The shaft carries a wing servo's horn and turns its position sensor. Heights are from the underside of the lower bearing.
- Bearings: 3 x 6 x 2 mm at 0 to 2; 5 x 8 x 2 mm at 9.25 to 11.25. End float 0.1 mm. The lower one takes up to 94 N in travel, and 199 N when the gear drives the shaft onto a stop; its static rating is 120 N.
- Gear, 3.05 mm thick, fast on the shaft from 5.95; it brings 0.785 N m.
- An 8.4 mm wheel turns 6 mm away, at 2.15 to 2.7.
- Horn: 21-tooth, 4.8 mm spline with M2 screw, above a cover ending at 11.65. The rod pulls 78.5 N at 14.25.
- Sensor shaft: 1.5 mm with a flat 0.4 mm off centre, entering 2.15 mm from below, without play. At mid-travel the flat faces the 8.4 mm wheel.
- Rotation must end at ±90° against fixed flat faces, 0.8 mm past the axis, in a half-round room of 4 mm radius between 2 and 5.8. The room lies away from the wheel. A 6.2 mm way for the lower bearing leaves only the outer ends of the faces, from 3 to 3.4 mm out.
- 3,000 a year.

Three things stand in a gear cutter's way here: the horn spline has its roots at 4.1 mm, right beside a 5 mm journal; something must stick out to meet the stops; and the sensor needs a D-shaped socket. Moulding the shaft in 42CrMo4 gives all three. It is then quenched, tempered and ground on journals and shoulders, and the socket is spark-eroded to size.

The neck is 3.4 mm, which passes the neighbouring wheel with 6 - 4.2 - 1.7 = 0.1 mm. At the gear it bends under 94 N x 4.95 mm = 465 N mm, or 120 MPa, which is low for this steel.

A lug 1.6 mm wide reaches out to 3.7 mm radius. Its flank lies flat on the stop faces at 90°. Driven on there by the full 0.785 N m, it pushes with 785 / 3.2 = 245 N at height 3.98. The lower bearing takes 245 x 6.27 / 9.25 = 166 N of this, and the gear's teeth add 25 N in line and 54 N across, which makes 199 N. The neck then bears 536 N mm at the gear, or 139 MPa, and the torque on its way to the lug adds 102 MPa of shear. Together they equal a pull of 225 MPa, still low. But the bearing is rated at 120 N, and its races may dent. So commands must end short of the stops, at 82.5°, and after a hard run onto one the bearing is turned by hand and changed if it feels rough. The gear is pressed on a 21-tooth serration of 5.7 mm and seats on a cone at its lower end. Its hole is 0.012 mm smaller than the serration. A moulding's usual 0.3% is 0.017 mm here, so each serration is gauged over pins, and passes from 0.006 mm under its size to 0.01 mm over. That leaves a press of at least 0.012 - 0.006 = 0.006 mm; at 0.012 mm under there would be none.

The socket is 0.02 mm tight on the sensor's shaft, so the reading has no play.

The part in build123d (millimetres):

```python
"""Output shaft. Shaft, stop lug, serration and spline in one; z = 0 is its lower end. It is drawn finished, with stock = 0; the moulded blank has stock on journals, shoulders and socket."""

import collections
import math
from build123d import *

LEAD_IN = 0.3
SMALL_CHAMFER = 0.1
Mesh = collections.namedtuple("Mesh", "module pinion wheel angle pinion_shift wheel_shift face thinning centres")
MESHES = {
    1: Mesh(0.2, 9, 35, 20, 0.45, -0.45, 0.45, 0.02, 4.4),  # motor pinion to gear 1
    2: Mesh(0.2, 10, 41, 20, 0.5, -0.5, 0.55, 0.02, 5.1),  # gear 1 to gear 2
    3: Mesh(0.2, 13, 37, 25, 0.45, 0.07, 1.05, 0.02, 5.1),  # gear 2 to gear 3
    4: Mesh(0.3, 10, 24, 25, 0.35, -0.35, 1.75, 0.015, 5.1),  # pinion 3 to gear 4
    5: Mesh(0.3, 11, 29, 25, 0.5, -0.5, 3.05, 0.015, 6),  # pinion 4 to the output gear
}
DECK = 25.75
WHEEL_GAP = 0.15
END_FLOAT = 0.1
WHEEL_Z = {k: DECK + WHEEL_GAP + sum(MESHES[j].face + WHEEL_GAP for j in range(1, k)) for k in MESHES}
SPLINE_D, SPLINE_TEETH, SPLINE_TOP = 4.8, 21, 39.6
SPLINE_ROOT_D, SPLINE_LAND, SPLINE_CHAMFER = 4.1, 0.1, 0.5
SERRATION_D = 5.7
SERRATION_ROOT_D = 5.2
SERRATION_TIP_R = 0.12  # leaves no sharp notch in the gear's hard rim
HORN_THREAD, HORN_PITCH, HORN_SINK = 2, 0.4, 2.4  # M2 for the horn screw
HORN_TAP_DEPTH, HORN_DRILL_DEPTH = 4, 4.8
UPPER_BORE = 5
UPPER_W = 2
UPPER_Z = 33.6
LOWER_BORE = 3
LOWER_W = 2
LOWER_Z = 24.35
NECK_D = 3.4
JOURNAL_PLAY = 0.008
UPPER_JOURNAL_D = UPPER_BORE - JOURNAL_PLAY
LOWER_JOURNAL_D = LOWER_BORE - JOURNAL_PLAY
SHOULDER_Z = UPPER_Z - END_FLOAT
SOCKET_DEPTH, SOCKET_PRESS = 2.3, 0.02  # tight on the potentiometer's acetal shaft
STOP_R, STOP_W, STOP_CORNER_R, STOP_Z = 3.7, 1.6, 0.2, WHEEL_Z[2]  # the lug under the output gear
POT_SHAFT_D = 1.5
POT_FLAT = 0.4


def level(z):
    return Plane.XY.offset(z)


def half_section(points):
    """A closed outline of (radius, z) points, to be revolved about Z."""
    with BuildSketch(Plane.XZ) as section:
        with BuildLine():
            Polyline(*points, close=True)
        make_face()
    return section.sketch


def mouth(d, z, way, size=LEAD_IN):
    """The half section of a lead-in chamfer on a bore that opens at z; way is 1 if it opens upward."""
    return half_section([(0, z), (d / 2 + size, z), (d / 2, z - way * size), (0, z - way * size)])


def rim(d, z, way, size=SMALL_CHAMFER):
    """The half section of a chamfer round toothed work that ends at z; way is 1 at its upper end."""
    return half_section([(d / 2 - size, z), (d / 2 + size, z), (d / 2 + size, z - 2 * way * size)])


def spline_sketch(outside, root, tip_r=0):
    """Straight-flanked serrations with a land at tip and root."""
    step, corners = 2 * math.pi / SPLINE_TEETH, []
    for k in range(SPLINE_TEETH):
        for d, middle in ((outside, k * step), (root, (k + 0.5) * step)):
            for angle in (middle - SPLINE_LAND / d, middle + SPLINE_LAND / d):
                corners.append((d / 2 * math.cos(angle), d / 2 * math.sin(angle)))
    with BuildSketch() as outline:
        Polygon(*corners, align=None)
        if tip_r:
            fillet([v for v in outline.vertices() if math.hypot(v.X, v.Y) > (outside + root) / 4], tip_r)
    return outline.sketch


def flatted_sketch(play=0):
    """The D section by which the potentiometer's shaft keys into the output shaft."""
    with BuildSketch() as outline:
        Circle((POT_SHAFT_D + play) / 2)
        with Locations((POT_FLAT + play / 2, 0)):
            Rectangle(POT_SHAFT_D, POT_SHAFT_D, align=(Align.MIN, Align.CENTER), mode=Mode.SUBTRACT)
    return outline.sketch


def box_sketch(x0, x1, width, radius=0):
    """A rectangle on the mid-plane from x0 to x1; a radius of half its width makes it a slot."""
    with BuildSketch() as outline:
        with Locations(((x0 + x1) / 2, 0)):
            if radius >= width / 2:
                SlotOverall(x1 - x0, width)
            elif radius:
                RectangleRounded(x1 - x0, width, radius)
            else:
                Rectangle(x1 - x0, width)
    return outline.sketch


def stop_lug_sketch():
    """A rib from the shaft's neck out to the roots of the output gear."""
    with BuildSketch() as outline:
        Circle(STOP_R)
        add(box_sketch(-2 * STOP_R, 0, STOP_W), mode=Mode.INTERSECT)
        fillet(outline.vertices().filter_by_position(Axis.X, -STOP_R, -NECK_D / 2), STOP_CORNER_R)
    return outline.sketch


stock = 0
horn_hole = True

gear, shoulder, collar = WHEEL_Z[5] - LOWER_Z, LOWER_W - stock, SHOULDER_Z - LOWER_Z + stock
spline, top = UPPER_Z + UPPER_W - LOWER_Z, SPLINE_TOP - LOWER_Z
lower, upper, seat = LOWER_JOURNAL_D / 2 + stock, UPPER_JOURNAL_D / 2 + stock, SERRATION_ROOT_D / 2 + LEAD_IN
with BuildPart() as shaft:
    # Spline with its chamfered end
    extrude(level(spline) * spline_sketch(SPLINE_D, SPLINE_ROOT_D), amount=top - spline)
    revolve(rim(SPLINE_D, top, 1, SPLINE_CHAMFER), Axis.Z, mode=Mode.SUBTRACT)
    # Serration for the output gear
    extrude(level(gear) * spline_sketch(SERRATION_D, SERRATION_ROOT_D, SERRATION_TIP_R), amount=collar - gear)
    # Journals, neck, and the cone on which the output gear seats
    revolve(half_section([
        (0, 0), (lower - LEAD_IN, 0), (lower, LEAD_IN), (lower, shoulder), (NECK_D / 2, shoulder), (NECK_D / 2, gear),
        (seat, gear), (upper, gear + seat - upper), (upper, spline - LEAD_IN), (upper - SMALL_CHAMFER, spline), (0, spline)]), Axis.Z)
    # Stop lug under the gear, and the socket for the potentiometer, whose lead-in runs on over the flat
    extrude(level(gear) * stop_lug_sketch(), amount=STOP_Z - WHEEL_Z[5])
    extrude(flatted_sketch(-SOCKET_PRESS - 2 * stock), amount=SOCKET_DEPTH, mode=Mode.SUBTRACT)
    revolve(mouth(POT_FLAT, 0, -1, (POT_SHAFT_D - POT_FLAT) / 2 + LEAD_IN), Axis.Z, mode=Mode.SUBTRACT)
    if horn_hole:
        with Locations((0, 0, top)):
            Hole((HORN_THREAD - HORN_PITCH) / 2, HORN_DRILL_DEPTH)
            CounterSinkHole(HORN_THREAD / 2, HORN_SINK / 2, HORN_TAP_DEPTH, 90)

result = shaft.part
```
